Please design the gear that drives the outermost of three nested shafts in a robot's forearm. Measure everything from the face of the ball bearing beside it, a 40 × 62 whose inner ring ends at 51 mm; the gear may touch only that ring.

The shaft is 40 mm, with a low 6 × 4 × 20 key centred 11 mm from the datum and standing 1.5 mm out of it. The driving gear has 44 teeth, module 1.5, 20°, at 69 mm centre distance, with its teeth between 10 and 22 mm. Another gear turns beyond 24 mm. The case is 79 mm across, but only 62 mm for the 5 mm next to the bearing. Peak torque is 37 N m at up to 275 rpm, in both directions, in grease. Play shows at the spray head. 400 a year.

The centre distance asks for 2 × 69 / 1.5 − 44 = 48 teeth, which puts the tips at 75 mm, 2 mm inside the case. The teeth are 12 mm wide, like their partner's. They carry 37 / 0.036 = 1,030 N, and are hobbed, then case-hardened, because wear would add play. Each tooth is thinned by only 0.03 mm.

A 52 mm hub brings the gear to 22 mm, so it fills the space up to the bearing and leaves 2 mm to the next gear. Its last millimetre is turned down to 48 mm, so that it meets the inner ring alone.

The key presses with 37 / 0.020 = 1,850 N on about 21 mm², or 88 MPa. An M5 set screw in the hub, a quarter turn from the keyway, holds the gear along the shaft. The bore is ground after hardening for a snug fit.

The part in CadQuery (millimetres):

```python
"""Twist shaft gear. z = 0 is its toothed face, 22 mm from the bearing; z runs towards the bearing, whose face is at z = 22."""

import cadquery as cq
from math import atan2, cos, degrees, pi, radians, sin, sqrt, tan

LEAD_IN = 0.5
KEY = (6, 4, 2.5)  # width, height, depth in the shaft; all thin tubes share one low key
BACKLASH = 0.03  # comes off each tooth; the wrist's gears follow their gearheads, so they run close
TEETH, MODULE, WIDTH = 48, 1.5, 12
BORE, HUB, LENGTH = 40, 52, 22
SCREW = 5


def polar(radius, angle):
    return radius * cos(radians(angle)), radius * sin(radians(angle))


def tooth_half_angle(teeth, module, radius):
    """Half a tooth's thickness at that radius, in radians: a 20 degree involute, less backlash."""
    pressure = radians(20)
    base = teeth * module / 2 * cos(pressure)
    roll = sqrt(max(radius / base, 1) ** 2 - 1)
    return (pi / 2 - BACKLASH / module) / teeth + tan(pressure) - pressure - roll + atan2(roll, 1)


def toothed_rim(teeth, module):
    """The outline of a spur gear that has a tooth on its x axis."""
    pitch_r, step = teeth * module / 2, 360 / teeth
    root, tip = pitch_r - 1.25 * module, pitch_r + module
    middle = 0.6 * root + 0.4 * tip
    foot, flank, crest = [degrees(tooth_half_angle(teeth, module, r)) for r in (root, middle, tip)]
    outline = cq.Workplane("XY").moveTo(*polar(root, foot - step))
    for k in range(teeth):
        angle = k * step
        outline = (
            outline.lineTo(*polar(root, angle - foot))
            .threePointArc(polar(middle, angle - flank), polar(tip, angle - crest))
            .lineTo(*polar(tip, angle + crest))
            .threePointArc(polar(middle, angle + flank), polar(root, angle + foot))
        )
    return outline.close()


def keyway_reach(bore, key):
    _, height, sunk = key
    return bore / 2 + height - sunk + 0.2


# The hub, with its shoulder against the bearing
shoulder = cq.Workplane("XY").circle(max(HUB - 5, BORE + 8) / 2).extrude(LENGTH)
hub = (
    cq.Workplane("XY")
    .circle(HUB / 2)
    .extrude(LENGTH - 1)
    .faces(">Z")
    .chamfer(LEAD_IN)
    .union(shoulder)
    .cut(cq.Workplane("XY").circle(BORE / 2).extrude(LENGTH))
    .edges("%CIRCLE")
    .edges(cq.selectors.RadiusNthSelector(0))
    .chamfer(LEAD_IN)
)

# The toothed rim overlaps the hub's wall
rim = toothed_rim(TEETH, MODULE).circle((BORE + HUB) / 4).extrude(WIDTH)

keyway = cq.Workplane("XY").box(keyway_reach(BORE, KEY), KEY[0], LENGTH, centered=(False, True, False))

# Set screw through the hub's wall, on the +y side
set_screw = (
    cq.Workplane("XZ", origin=(0, 0, (WIDTH + LENGTH - 1) / 2))
    .circle(SCREW / 2)
    .extrude(-HUB)
)

result = hub.union(rim).cut(keyway).cut(set_screw)
```
